We need the fixed bearing block for a ball screw that stretches plastic tube. The screw pulls on it with up to 800 N toward the machine's middle. Two go in each machine, 120 a year.

Datum: x outward from the block's inner face, y from the screw's axis, z from deck level. The bed's face is at z = -2, the axis at z = 44.

- Bearings: two, 10 × 26 × 8, side by side, with a shim inside them, nominally 0.2 and chosen at assembly to take up the end play. The screw's shoulder is at x = 2. A motor plate at x = 18 clamps the outer rings, with M4 screws at y = ±14, z = 44 ± 12.
- Two 4 mm dowels stand 4 high in the bed at (9, ±14).
- The guide block's end, 42 wide, comes to x = -7. The ball nut, 40 across on the screw's axis, comes to x = -3 with its screw heads.
- A rubber buffer with an M3 stud sits on the inner face at y = 16, z = 44.
- A cover strip rests at z = 61.5, with M3 screws at (5, ±14).

Tipping decides the shape. The pull acts 46 above the bed: 800 × 46 = 36.8 N·m. On a foot only 18 long, two bolts 12 from the tipping edge would carry 1.5 kN each. Two toes therefore reach 17 further inward. With four M5 bolts, at x = -11 and 12, the most loaded bolt sees about 0.6 kN.

The toes start at y = ±23, so the guide block runs in between them with 2 to spare on each side.

The block is milled from 6061-T6. The bearing seat is 26 across and 16.2 deep, exactly two bearings and the shim, and leaves a lip of 1.8 with a 20 hole for the screw. The seat is bored in the first set-up.

Dowel holes are reamed to 4.1, which lets the block settle on the screw's line before its bolts are tightened. Above the foot the body narrows from 65 to 40, which leaves the bolt heads open from above.

The part in build123d (millimetres):

```python
"""Thrust block."""

import math
from build123d import *

SHEET = 2  # thickness of the deck sheet; the bed lies under it
BED_TOP = -SHEET
DOWEL_D = 4
DOWEL_OUT = 4
DOWEL_PLAY = 0.1
SCREW_Z = 44
BUFFER_Y = 16
THRUST_T = 18
THRUST_LIP = 2
SHIM_T = 0.2
PEDESTAL_TOP, PEDESTAL_FOOT, PEDESTAL_BOLT, PEDESTAL_DOWEL, STRIP_BOLT, STRIP_END = 61.5, 15, 27.5, 14, 14, 5
TOE_L, TOE_Y, THRUST_BOLTS = 17, 23, (-11, 12)  # two toes reach inward past the guide block, against tipping
CAP_HOLES = [(y, SCREW_Z + z) for y in (-14, 14) for z in (-12, 12)]
G18, G18_PITCH = 9.73, 0.907  # pipe thread G1/8
X, Y, Z = (1, 0, 0), (0, 1, 0), (0, 0, 1)
NX = (-1, 0, 0)
NZ = (0, 0, -1)
SIDES = (-1, 1)
LOW = (Align.CENTER, Align.CENTER, Align.MIN)
CUT = Mode.SUBTRACT
PITCH = {3: 0.5, 4: 0.7, 5: 0.8, 6: 1, 8: 1.25, 10: 1.25, 12: 1, 16: 1, 19: 1, 22: 1.5, G18: G18_PITCH}
CLEAR = {3: 3.4, 4: 4.5, 5: 5.5, 6: 6.6}


def at(point, way=Z, across=None):
    """A place whose z axis points that way."""
    return Location(Plane(origin=point, z_dir=way, x_dir=across or (Y if abs(way[0]) > 0.9 else X)))


def brick(x0, x1, y0, y1, z0, z1, mode=Mode.ADD):
    with Locations(((x0 + x1) / 2, (y0 + y1) / 2, (z0 + z1) / 2)):
        Box(abs(x1 - x0), abs(y1 - y0), abs(z1 - z0), mode=mode)


def rods(points, way, d, length, mode=Mode.ADD):
    with Locations(*[at(p, way) for p in points]):
        Cylinder(d / 2, length, align=LOW, mode=mode)


def cones(points, way, d0, d1, length, mode=Mode.ADD):
    with Locations(*[at(p, way) for p in points]):
        Cone(d0 / 2, d1 / 2, length, align=LOW, mode=mode)


def holes(points, way, d, depth):
    rods(points, way, d, depth, CUT)


def blind(points, way, d, depth):
    """Holes that end in the drill's 118 degree point."""
    holes(points, way, d, depth)
    cones([Vector(p) + Vector(way) * depth for p in points], way, d, 0, d / 2 / math.tan(math.radians(59)), CUT)


def tapped(points, way, m, depth):
    """Blind threads; the tap drill goes three pitches deeper."""
    blind(points, way, m - PITCH[m], depth + 3 * PITCH[m])
    holes(points, way, m, depth)


def reamed(points, way, d, depth):
    """Blind fits; the drill is 0.2 smaller and goes 1 deeper."""
    blind(points, way, round(d - 0.2, 1), depth + 1)
    holes(points, way, d, depth)


def lead_in(points, way, d, size=0.5):
    cones(points, way, d + 2 * size, d, size, CUT)


def outline(corners):
    """A sketch through corners (a, b) or (a, b, radius)."""
    with BuildSketch() as sketch:
        Polygon(*[c[:2] for c in corners], align=None)
        for a, b, *radius in corners:
            if radius and radius[0]:
                fillet(sketch.vertices().sort_by_distance((a, b, 0))[0], radius[0])
    return sketch.sketch


def both_sides(half):
    """Corners of an outline that is symmetric about its second axis, from its right half."""
    return half + [(-c[0], *c[1:]) for c in reversed(half)]


def prism(corners, plane, start, end, mode=Mode.ADD):
    extrude(plane.offset(start) * outline(corners), amount=end - start, dir=plane.z_dir, mode=mode)


def pedestal(thickness, bolts):
    """A bearing block's body, from the bed up, with its bolt and dowel holes and the seat of the screw cover."""
    prism(both_sides([(PEDESTAL_BOLT + 5, BED_TOP), (PEDESTAL_BOLT + 5, PEDESTAL_FOOT), (20, PEDESTAL_FOOT), (20, PEDESTAL_TOP)]), Plane.YZ, 0, thickness)
    holes([(u, side * PEDESTAL_BOLT, PEDESTAL_FOOT) for u in bolts for side in SIDES], NZ, CLEAR[5], PEDESTAL_FOOT - BED_TOP)
    reamed([(thickness / 2, side * PEDESTAL_DOWEL, BED_TOP) for side in SIDES], Z, DOWEL_D + DOWEL_PLAY, DOWEL_OUT + 1)
    tapped([(STRIP_END, side * STRIP_BOLT, PEDESTAL_TOP) for side in SIDES], NZ, 3, 6)


with BuildPart() as block:
    for side in SIDES:
        brick(-TOE_L, 0, side * TOE_Y, side * (PEDESTAL_BOLT + 5), BED_TOP, PEDESTAL_FOOT)
    pedestal(THRUST_T, THRUST_BOLTS)
    holes([(0, 0, SCREW_Z)], X, 20, THRUST_T)
    holes([(THRUST_T, 0, SCREW_Z)], NX, 26, THRUST_T - THRUST_LIP + SHIM_T)  # a matched pair of angular contact bearings 7000, on a shim
    lead_in([(THRUST_T, 0, SCREW_Z)], NX, 26)
    tapped([(THRUST_T, y, z) for y, z in CAP_HOLES], NX, 4, 7)
    tapped([(0, BUFFER_Y, SCREW_Z)], X, 3, 7)

result = block.part
```
